This is the right half of a leaf blower's housing; it meets the left half at the middle plane and takes the screws from outside. With x forward from the front face and z up from the ground, it holds an outlet neck (99.2 mm, flange 103.2) on the air axis at z 75, a 95 mm fan unit in 2 mm rubber at x −131 and −82, an 82 x 74 mm controller tray at x −180, z 120, handle ends at x −358, z 189 and x −165, z 200, an intake cover below, and a 160 x 78 x 56 mm pack from x −411, z 118, nose down 6.5°, with side grooves 10 mm below its middle, a latch on 4 mm pins, terminals and ejector. Outdoors, 50 N acts downward 550 mm ahead, a 12 mm finger mustn't reach the fan, and we need 60,000 a year.

So many things must sit in fixed places that I want one moulding to locate them all. Glass-filled PP, injection moulded and drawn sideways, does that: every rib, socket and well lies along the draw, with 0.55° of draft on the ribs.

The wall is 2.5 mm. Two cradle ribs squeeze the fan unit's rubber by 0.35 mm, a 1.6 mm rail enters the pack's groove, and forked ribs take the controller's tray. The handle ends pass through windows in the two posts.

Six screw wells, 9 mm across, open to the outside. One nest is round and locates the halves. The others are slots with 0.6 mm more room each way, because two long mouldings never shrink alike. A 1.6 mm deep rebate round the edge takes the other half's lip.

Behind the cover's place I put an inner grille with slots of 6 to 6.7 mm, which stops a 12 mm finger even if the cover breaks.

The part in CadQuery (millimetres):

```python
"""Right body."""

import cadquery as cq
from math import atan2, cos, degrees, dist, hypot, radians, sin, tan

WALL, DRAFT, RIB_DRAFT, PLAY, RECESS = 2.5, 0.6, 0.55, 0.2, 0.7
REACH = 80  # past the widest place of the shells
AXIS_Z = 75
AXIS = cq.Plane((0, 0, AXIS_Z), (0, 1, 0), (1, 0, 0))  # the air's way, from the front face
SIDE = cq.Plane.named("XZ")  # the parting; outlines on it grow toward the right side


def on_side(x, z, angle=0):
    return cq.Plane((x, 0, z), (cos(radians(angle)), 0, sin(radians(angle))), SIDE.zDir)


def xz(plane, *place):
    point = plane.toWorldCoords(place)
    return point.x, point.z


def bar(x0, x1, y0, y1):
    return [(x0, y0), (x1, y0), (x1, y1), (x0, y1)]


BAY = on_side(-411, 118, -6.5)  # the middle of the battery's rear face
REAR_SEAM, FRONT_SEAM = on_side(-358, 189, -22), on_side(-165, 200, 28)
HULL = [
    (-422, 161, 14, 160, 22, 158, 34, 146, 43, 91, 38, 73, 71, 0),
    (-409, 163, 21, 162, 32, 160.5, 48, 146, 55, 89, 51, 69, 67, 0),
    (-394, 164.5, 28, 163.5, 38, 162, 58, 145, 64, 88, 60, 66.5, 64, 0),
    (-372, 165.5, 32, 163.5, 42, 161.5, 63, 143, 68, 87, 64, 65, 60, 0),
    (-337, 164.5, 32, 161, 42, 158.5, 63.5, 139, 68, 83, 64, 61, 46, 0),
    (-317, 163, 32, 159, 42, 156.5, 63.5, 137, 68, 81, 62, 50, 30, 0),
    (-300, 161.5, 32, 157.5, 42, 155, 63.5, 135, 68, 79, 59, 37, 14, 0),
    (-284, 160, 32, 156, 41.5, 153.5, 63, 133.5, 68, 77.5, 54, 18, 3, 0),
    (-264, 158.5, 32, 154.5, 41, 151.5, 63, 131.5, 68, 75, 49.5, 0.8, 0, 0),
    (-225, 155, 31, 151, 40, 148, 62, 126, 67, 69, 48.5, 0.6, 0, 0),
    (-184, 162, 31, 152, 39, 144.5, 60.5, 116.5, 63, 48, 46, 0.6, 0, 0.05),
    (-162, 171, 30, 160, 38, 141.5, 59.5, 110, 60, 36, 41, 3.5, 1.5, 0.1),
    (-140, 174, 29, 165, 37.5, 139, 58.5, 106, 58, 36, 33, 7, 4, 0.2),
    (-115, 170, 28, 156, 37, 136, 57.5, 103, 55, 37.5, 26, 16, 9, 0.3),
    (-90, 164, 27, 147, 36, 133, 56, 101, 52, 38, 26, 25, 18, 0.5),
    (-45, 145, 21, 135, 33, 126, 54, 96, 47, 39, 23, 25, 19.5, 0.8),
    (4, 130, 16, 127.5, 31, 120.5, 52, 92.5, 42.5, 40, 22, 24.5, 20, 1),
]
CROWNS = [(0, 0.07), (0.05, 0.17), (0.04, 0.27), (0.02, 0.12)]  # of the four side panels, when flat and when round
ARCH = [
    (-320, 152, -402, 152, 43), (-330, 166, -400, 167, 34), (-336, 175, -394, 182, 24), (-338, 184, -383, 199, 19),
    (-335, 194, -371, 218, 17.5), (-326, 202, -348, 237, 17.5), (-305, 207.5, -312, 246, 17.5), (-255, 217, -261, 256, 17.5),
    (-222, 221, -222, 258, 17.5), (-208, 217, -185, 254, 19), (-199, 204, -160, 232, 19.5), (-190, 188, -141, 212, 20),
    (-185, 174, -119, 189, 20.5), (-190, 163, -99, 169, 24), (-205, 148, -85, 148, 27),
]
FOOT = [(-77, 34), (-35, 0), (-18, 0), (-7, 30), (-7, 40), (-77, 40)]
LABEL = [(-356, 134), (-216, 119), (-201, 84), (-358, 104)]
DECK = [(-320, 158), (-228, 150), (-228, 170), (-320, 170)]
DIMPLE, DIMPLE_Y = bar(-256, -252, 154, 158), 23  # in the deck; it runs out sideways
SPINE = 4
FLOOR = -31.5  # the underside of the bay
COVER_SEAM = [(-193, -10), (-176, 19), (-172, 34), (-182, 41.5), (-197, 54), (-210, 61.5), xz(BAY, 192, FLOOR), xz(BAY, 0, FLOOR)]
SEAMS = [xz(REAR_SEAM, -45, 0), xz(REAR_SEAM, 34, 0), xz(FRONT_SEAM, -36, 0), xz(FRONT_SEAM, 40, 0)]
THUMB_L, CHEEK_H, CHEEK_Y = 18.5, 50, 22  # the latch's pad lies sunk between two cheeks, inside the rear face
THUMB = [xz(BAY, 0, CHEEK_H), xz(BAY, THUMB_L, CHEEK_H), xz(REAR_SEAM, -34, 0)]  # the rear post is cut back over the latch's pad
CHEEKS = bar(-8, THUMB_L + 10, 36, CHEEK_H + 2)
BODY_ZONE = [*COVER_SEAM, *THUMB, *SEAMS[1:], (0, 200), (0, -10)]
SLOT_ROWS, SLOT_H, GRILLE_BARS, BAR_W = [13.5 + 8.7 * k for k in range(6)], 6.5, (-267, -235, -204), 3
BAR_SIDES = (1, 1, -1)
BASKET = [xz(BAY, 126, FLOOR + 1.5), xz(BAY, 188, FLOOR + 1.5), (-228, 76), (-200, 76), (-160, 34), (-176, 7), (-266, 7), (-290, 30)]
INNER_GRILLE, BASKET_W, BASKET_T = [(-295, 62), (-226, 62), (-202, 52), (-179, 32), (-189, 9), (-295, 9)], 42, 2
STUBS = [(REAR_SEAM, 9, 9, (-375, 168)), (FRONT_SEAM, 13, 11, (-162, 190))]  # the handle's ends: seam, half length, half width, screw
EYE_T = 2  # each handle end has an eye, whose floor a screw clamps; this much of the floor lies on each side of the parting
NOTCH_AT = (-33, 131)
BODY_SCREWS = [(-211, 142, 8, 0), *[(*screw, 0, EYE_T) for *_, screw in STUBS], (*NOTCH_AT, 0, 0), (-40, 17, 0, 0), (-118, 19, 0, 0)]
FLOAT = 0.6  # each way, for unlike shrinkage: the first screw's nest locates two halves, the front eye the handle; the others are slots
COVER_SCREWS = [(-392, 76), (-283, 13)]
WELL, WELL_BOSS, BOSS, CLEAR, NEST, SEAT, LUG, LIP = 9, 12.4, 8, 4.3, 1.5, 4.5, 2.5, 1
PACK_L, PACK_W, PACK_H, RAIL = 160, 78, 56, -10
LATCH_AT = (31, 35)
LATCH_W = 22
LATCH_SPRING_AT = (33, -0.8)
LATCH_SPRING_L = 20
LATCH_SPRING_D = 7
BLOCK_AT = (162.5, 16)
BLOCK_T = 3.6
BLOCK_W = 48
WIRE = 1.8
COIL_R = 5.2
LEG = 30
LEG_LEAN = 10
EJECTOR_AT = (PACK_L + WIRE / 2 + COIL_R * cos(radians(LEG_LEAN)) + LEG * sin(radians(LEG_LEAN)), FLOOR + WALL + PLAY + COIL_R + WIRE / 2)
EJECTOR_STOP = [(161.6, FLOOR + 1), (163, FLOOR + 1), (163, -24.1), (161.6, -22.9)]
AXLE_D, AXLE_L, AXLE_FREE = 8, 54, 38.8
PIN = 4
BOARD_AT = (-180, 120)
BOARD_W = 68
BOARD_RIB_X = 26
TRAY_W = BOARD_W + 5.6
TRAY_T = 2
TRAY_FLOOR = -3
TRAY_RIM = 8
MOUTH = -135
JOINT = -81
DUCT_R = 47.5
FLANGE_T = 2.5
LUG_R = 51
LUG_W = 6.4
CUSHION_L = 6
CUSHION_T = 2
SQUEEZE = 0.35
CUSHIONS = [(MOUTH + FLANGE_T + 0.1, DUCT_R - 0.04), (JOINT - CUSHION_L - 0.1, DUCT_R - 0.46)]  # where they begin, and the duct's radius there
CRADLES = [(x, r + CUSHION_T - SQUEEZE) for x, (_, r) in zip((MOUTH + FLANGE_T + 1.35, JOINT - 1.35), CUSHIONS)]
NECK = -28
NECK_R = 49.6


def eased(rows, count):
    """Rows at even steps, on curves that pass through the given ones and never overshoot them."""
    steps = [dist(a, b) for a, b in zip(rows, rows[1:])]
    rates = [[(v - u) / h for u, v in zip(a, b)] for a, b, h in zip(rows, rows[1:], steps)]
    slopes = [rates[0], *([2 * p * q / (p + q) if p * q > 0 else 0 for p, q in zip(a, b)] for a, b in zip(rates, rates[1:])), rates[-1]]
    for i in range(count):
        s, k = i * sum(steps) / (count - 1), 0
        while k < len(steps) - 1 and s > steps[k]:
            s, k = s - steps[k], k + 1
        t, h = s / steps[k], steps[k]
        yield [a + t * t * (3 - 2 * t) * (b - a) + h * t * (1 - t) * ((1 - t) * p - t * q) for a, b, p, q in zip(rows[k], rows[k + 1], slopes[k], slopes[k + 1])]


def skin(frames, weights, inset, past):
    """A smooth half body through polygons that begin and end on the parting. A corner is rounded by its weight."""
    wires = []
    for k, frame in enumerate(frames):
        before, after = frames[max(k - 1, 0)], frames[min(k + 1, len(frames) - 1)]
        ahead, sides = (frame[0] - frame[-1]).cross(SIDE.zDir).normalized(), []
        for j in range(len(frame) - 1):
            inward = ahead.cross(frame[j + 1] - frame[j]).normalized()
            run = after[j] + after[j + 1] - before[j] - before[j + 1]
            sides.append((inward, inset * hypot(1, run.dot(inward) / run.dot(ahead))))
        points = [p + (m + n) * ((a + b) / 2 / (1 + m.dot(n))) for p, (m, a), (n, b) in zip(frame, sides[:1] + sides, sides + sides[-1:])]
        for end, near in ((0, 1), (-1, -2)):
            points[end] = points[end] + (points[end] - points[near]) * ((past - points[end].y) / (points[end].y - points[near].y))
        knots = [p + (q - p) * (a / (a + b)) for p, q, a, b in zip(points, points[1:], weights, weights[1:])]
        curves = [cq.Edge.makeBezier([a, p, b]) for a, p, b in zip(knots, points[1:], knots[1:])]
        wires.append(cq.Wire.assembleEdges([*curves, cq.Edge.makeLine(knots[-1], knots[0])]))
    return cq.Solid.makeLoft(wires)


def hull(inset):
    frames = []
    for x, top, *creases, bottom, full in eased(HULL, 36):
        edges = [cq.Vector(x, -w, z) for w, z in zip(creases[::2], creases[1::2])]
        frame = [cq.Vector(x, 0, top), cq.Vector(x, edges[0].y / 2, top + edges[0].y / 100), edges[0]]
        for p, q, (flat, bowed) in zip(edges, edges[1:], CROWNS):
            frame += [(p + q) * 0.5 + (q - p).cross(cq.Vector(1, 0, 0)) * (flat + (bowed - flat) * full), q]
        frames.append(frame + [cq.Vector(x, edges[-1].y / 2, bottom + (edges[-1].z - bottom) / 16 - edges[-1].y / 210), cq.Vector(x, 0, bottom)])
    return skin(frames, [0, 4, 1, 4, 0.7, 6, 0.7, 10, 1, 10, 1.5, 10, 0], inset, 1 + inset / 5)


def arch(inset):
    frames = []
    for xi, zi, xo, zo, w in eased(ARCH, 36):
        inner, outer, out = cq.Vector(xi, 0, zi), cq.Vector(xo, 0, zo), SIDE.zDir * w
        lean = (inner - outer) * 0.03
        frames.append([outer, outer + lean + out * 0.96, (inner + outer) * 0.5 + out, inner - lean + out * 0.96, inner])
    return skin(frames, [0, 2, 1, 2, 0], inset, 2 + inset / 5)


def shrunk(outline, inset):
    """The outline with each side moved inward."""
    points = [cq.Vector(p) for p in outline]
    runs = [(q - p).normalized() for p, q in zip(points, points[1:] + points[:1])]
    way = 1 if sum(p.cross(q).z for p, q in zip(points, points[1:] + points[:1])) > 0 else -1
    return [p + cq.Vector(0, 0, way).cross(a + b) * (inset / (1 + a.dot(b))) for p, a, b in zip(points, runs[-1:] + runs, runs)]


def prism(outline, depth=REACH, inset=0, start=0, at=SIDE, taper=DRAFT, edge=0, corner=0):
    """An outline on the parting, drawn sideways with draft; edge rounds its outer edge, corner the outline."""
    base, end = shrunk(outline, inset), depth - inset
    drawn = shrunk(base, (end - start) * tan(radians(taper)))
    low = [at.toWorldCoords(p + cq.Vector(0, 0, start)) for p in base]
    high = [at.toWorldCoords(p + cq.Vector(0, 0, end)) for p in drawn]
    sides = [[a, b, c, d] for a, b, c, d in zip(low, low[1:] + low[:1], high[1:] + high[:1], high)]
    faces = [cq.Face.makeFromWires(cq.Wire.makePolygon(points, close=True)) for points in (low, high, *sides)]
    solid = cq.Workplane(obj=cq.Solid.makeSolid(cq.Shell.makeShell(faces)))
    if corner:
        solid = solid.edges("|Y").fillet(corner)
    if edge > inset:
        solid = solid.faces("<Y").edges().fillet(edge - inset)
    return solid.val()


def rib(outline, start=0, at=SIDE):
    return prism(outline, start=start, at=at, taper=-RIB_DRAFT)


def pin(x, z, d, start=0, end=REACH, at=SIDE, taper=RIB_DRAFT):
    """A round boss or core along the draw, d across at its start and thicker toward the side."""
    base = at.toWorldCoords((x, z, start))
    if taper:
        return cq.Solid.makeCone(d / 2, d / 2 + (end - start) * tan(radians(taper)), end - start, base, at.zDir)
    return cq.Solid.makeCylinder(d / 2, end - start, base, at.zDir)


def slotted(x, z, d, start, end, datum):
    """A core along the draw: round at the datum, elsewhere a slot that points at it."""
    if (x, z) == datum:
        return pin(x, z, d, start, end, taper=0)
    plane = on_side(x, z, degrees(atan2(z - datum[1], x - datum[0])))
    return cq.Workplane(plane).workplane(offset=start).slot2D(2 * FLOAT + d, d).extrude(end - start).val()


def along_axis(radius, x0, x1):
    return cq.Workplane(AXIS).workplane(offset=x0).circle(radius).extrude(x1 - x0).val()


def spring_seat(at, x, z, d):
    """A roof with two cheeks that cup the top of a coil spring."""
    roof = rib([(x + a, z + b) for a, b in [(-3.4, -3.5), (-2, -3.5), (-2, 0.05), (2, 0.05), (2, -3.5), (3.4, -3.5), (3.4, 1.8), (-3.4, 1.8)]], at=at)
    return roof.cut(cq.Solid.makeCylinder(d / 2 + PLAY, 5, at.toWorldCoords((x, z)), at.yDir * -1))


def slots(field, height, bars, start, taper=0):
    """Rows of air slots inside a field, parted by upright bars."""
    rows = [prism(bar(-310, -170, z - height / 2, z + height / 2), start=start, taper=taper) for z in SLOT_ROWS]
    cutter = cq.Compound.makeCompound(rows).intersect(prism(field, taper=0))
    return cutter.cut(*[prism(bar(x - BAR_W / 2, x + BAR_W / 2, 0, 80), taper=0) for x in bars])


def on_parting(face):
    return face.geomType() == "PLANE" and abs(face.Center().y) < 0.001


def hollow(outside, room):
    """The outside less a room that lies within it and opens only on the parting."""
    outer, inner = outside.Faces(), room.Faces()
    rim = cq.Compound.makeCompound([face for face in outer if on_parting(face)]).cut(*[face for face in inner if on_parting(face)])
    walls = [face for face in outer + inner if not on_parting(face)]
    return cq.Solid.makeSolid(cq.Shell.makeShell([*walls, *rim.Faces()]))


def half_shell(outside, room, inside, cuts, screws):
    """The outside less its room, with the screw wells and a rebate; the left half's bosses and lip nest in them."""
    datum = screws[0][:2]
    bosses = [pin(x, z, WELL_BOSS, gap - j) for x, z, j, gap in screws]
    holes = [pin(x, z, WELL, SEAT - j).fuse(slotted(x, z, CLEAR, -j, SEAT - j, datum), slotted(x, z, BOSS + PLAY, -j, NEST - j, datum)) for x, z, j, _ in screws]
    rebate = [cq.Solid.extrudeLinear(face.translate(cq.Vector(0, 0.5, 0)), SIDE.zDir * (NEST + 0.6)) for face in inside.Faces()]
    beyond = cq.Solid.makeBox(1000, 20, 1000, cq.Vector(-800, 0, -300))  # the left side of the parting
    room = room.fuse(*rebate).cut(*bosses, beyond)
    shell = hollow(outside.clean(), room).cut(*cuts)
    shell = shell.fuse(*[pin(x, z, WELL_BOSS, gap - j, 0) for x, z, j, gap in screws if j > gap])
    return shell.cut(*holes).clean()


def body_blocks(inset):
    """Foot and the latch's cheeks."""
    return [prism(FOOT, 29, inset, -0.5, edge=3), prism(CHEEKS, CHEEK_Y, inset, -0.5, BAY, edge=6)]


def body_zone(inset):
    return prism(BODY_ZONE, inset=inset, start=-inset / 10)


def body_basket(inset):
    return prism(BASKET, BASKET_W, inset * BASKET_T / WALL, -inset / 10)


def body_form(inset):
    """Hull, handle posts, foot, the latch's cheeks and the basket of the inner grille."""
    form = hull(inset).fuse(arch(inset), *body_blocks(inset))
    return form.intersect(body_zone(inset)).fuse(body_basket(inset))


def body_section(inset):
    """The body's form where the parting crosses it."""
    parting = cq.Face.makePlane(1000, 1000, SIDE.origin, SIDE.zDir)
    first, *others = [face for solid in (hull(inset), arch(inset), *body_blocks(inset)) for face in solid.intersect(parting).Faces()]
    section = first.fuse(*others).intersect(body_zone(inset))
    return section.fuse(*body_basket(inset).intersect(parting).Faces()).clean()


def body_windows():
    """Openings that cross the parting: bay, latch, handle stubs, and the diffuser's neck with its keys."""
    return [prism(bar(-6, 4, -PACK_H / 2 - 0.7, PACK_H / 2 + 0.8), PACK_W / 2 + 0.5, start=-1, at=BAY),
            prism(bar(-6, THUMB_L + 4.5, 32, CHEEK_H + 0.8), LATCH_W / 2 + 0.3, start=-1, at=BAY),
            *[prism(bar(-a - play, a + play, -4, 2), w + PLAY, start=-1, at=seam) for (seam, a, w, _), play in zip(STUBS, (PLAY + FLOAT, PLAY))],
            along_axis(NECK_R + PLAY, -5, 2).fuse(prism(bar(-4, 1, AXIS_Z - 51.6, AXIS_Z + 51.6), 1.7, start=-1))]


def cradle(x, radius):
    """A rib that squeezes the fan unit's cushions; its notches key the three lugs and pass the motor's leads."""
    web = rib(bar(x - 0.7, x + 0.7, -5, 150)).cut(along_axis(radius, x - 3, x + 3))
    low, half = AXIS_Z - LUG_R / 2, LUG_W / 2 + 0.7
    return web.cut(prism(bar(x - 3, x + 3, AXIS_Z, 141), half, start=-1), prism(bar(x - 3, x + 3, low - half, low + half + 1.5), 48.2, start=-1, taper=0))


def tray_holder(x):
    """A rib whose flared notch takes the rim and the floor of the controller's tray."""
    low, high, mouth, end = BOARD_AT[1] + TRAY_FLOOR - TRAY_T - 0.1, BOARD_AT[1] + TRAY_RIM + 0.1, TRAY_W / 2 - 6, TRAY_W / 2 + 0.1
    fork = [(0, low - 2), (mouth, low - 2), (mouth + 3, low), (end, low), (end, high), (mouth + 3, high), (mouth, high + 2), (0, high + 2)]
    return rib(bar(x - 0.8, x + 0.8, low - 5, high + 5), mouth).cut(prism([(-y, z) for y, z in fork], 6, at=cq.Plane.named("YZ", (x - 3, 0, 0)), taper=0))


def body_room():
    (bu, bw), (eu, ew), (lu, lw) = BLOCK_AT, EJECTOR_AT, LATCH_AT
    ribs = [rib(bar(1, 150, RAIL - 0.8, RAIL + 0.8), PACK_W / 2 - 3.5, BAY), rib(bar(1, 150, 17, 18.6), PACK_W / 2 + 0.3, BAY),  # rail and guide
            rib(bar(1, lu + 15, 29.2, 31), at=BAY),  # the latch's two stops
            rib(bar(lu - 4, lu + 4, 30, lw + 4), LATCH_W / 2 + 0.4, BAY).cut(pin(lu, lw, PIN + 0.3, LATCH_W / 2, at=BAY, taper=-RIB_DRAFT)),
            spring_seat(BAY, lu + LATCH_SPRING_AT[0], lw + LATCH_SPRING_AT[1] + LATCH_SPRING_L, LATCH_SPRING_D),
            rib(bar(bu - 1.7, bu + BLOCK_T + 1.7, bw - 7.7, bw + 7.7), BLOCK_W / 2 + PLAY, BAY).cut(prism(bar(bu - PLAY, bu + BLOCK_T + PLAY, bw - 6.2, bw + 6.2), start=24, at=BAY)),
            rib(bar(eu - 5.7, eu + 5.7, FLOOR + 1, ew + 5.7), AXLE_FREE / 2, BAY).cut(pin(eu, ew, AXLE_D + 0.35, AXLE_FREE / 2, at=BAY, taper=-RIB_DRAFT)),
            rib(bar(eu - 0.7, eu + 0.7, ew - 5, ew + 5), AXLE_L / 2 + PLAY, BAY),
            rib(EJECTOR_STOP, at=BAY),
            *[tray_holder(BOARD_AT[0] + side * BOARD_RIB_X) for side in (-1, 1)],
            *[cradle(x, radius) for x, radius in CRADLES],
            rib(bar(NECK + 5, NECK + 6.4, -5, 150)).cut(along_axis(NECK_R + PLAY, NECK, NECK + 9))]
    return body_form(WALL).cut(*ribs)


def body_outside():
    (x0, z0), (x1, z1) = COVER_SCREWS
    lugs = [prism(bar(x0 - 5.5, x0 + 5.5, z0 - 5, z0 + 10), LUG),  # lugs between the covers' posts
            prism([(x1 - 5.5, z1 - 5), (x1 + 17, z1 - 5), (x1 - 5.5, z1 + 17)], LUG)]
    outside = body_form(0).fuse(*lugs).cut(*[pin(x, z, CLEAR, -1, 4, taper=0) for x, z in COVER_SCREWS])
    core = hull(RECESS)
    outside = outside.cut(*[field.cut(core) for field in (prism(LABEL, start=55, taper=0, corner=3), prism(DECK, start=-0.5, taper=0))])
    return outside.cut(rib(DIMPLE, DIMPLE_Y))


def notch(wall, start):
    """The square mouth of the screw well on the spine."""
    x, z = NOTCH_AT
    half = WELL / 2 + 0.2 + wall
    return rib(bar(x - half, x + half, z - half, z + half), start)


def inner_grille():
    """Its slots lie behind the covers' and run on round the basket's rear, up to a spine; the cover's hooks catch on its bars."""
    cutter = slots(INNER_GRILLE, SLOT_H - 0.5, [x + side * (BAR_W + PLAY) for x, side in zip(GRILLE_BARS, BAR_SIDES)], SPINE, -RIB_DRAFT)
    return cutter.intersect(prism(BASKET, BASKET_W, -0.6).cut(prism(BASKET, BASKET_W, BASKET_T + 0.3)))


def body():
    room = body_room().cut(notch(1.7, SEAT))
    cuts = [*body_windows(), inner_grille(), notch(0, SEAT + 2)]
    return half_shell(body_outside(), room, body_section(WALL - LIP - 0.1), cuts, BODY_SCREWS)


result = cq.Workplane(obj=body())
```
